We want one grip pad that suits both of the robot's hands. The fingers are aluminium and always close parallel. On one hand the finger's flat face is 21 mm wide and runs 24.4 mm down from the tip before a slot cuts into it; on the other it is 20 mm wide and 30 mm long. Fully shut, the bare metal faces stop 3 mm apart on either hand, and the pads should then just meet.

The weaker hand presses with 75 N a finger and must carry a 5 kg object between its two pads. The handles it takes hold of are often oily. Four pads go into each robot, 160 a year, and a worn one should be easy to replace.

Half of the 3 mm gap sets the thickness at 1.5 mm. The outline is 20 × 22 mm: the full width of the narrower finger, and short enough to end 2.4 mm before the slot on the other. The corners are rounded by 2 mm, so they are less likely to peel.

Two pads share 49 N of weight under 75 N of pressure, which asks a friction of 49/(2 × 75) = 0.33. Rubber on dry metal gives more; on an oily handle it has to be tested. The material is NBR because oil does not swell it as it does natural rubber.

The pad is a plain flat piece, cut from sheet by laser and glued on, so a worn one is scraped off and replaced.

The part in CadQuery (millimetres):

```python
"""Finger pad, drawn where it sits on the wider finger: the tip is at z = 29, and the finger's flat face at x = -3.5."""

import cadquery as cq

PAD_FACE = 5


def make_finger_pad():
    return (
        cq.Workplane("YZ", origin=(-PAD_FACE, 0, 0))
        .center(0, (7 + 29) / 2)
        .rect(20, 29 - 7)
        .extrude(PAD_FACE - 3.5)
        .edges("|X")
        .fillet(2)
    )


result = make_finger_pad()
```
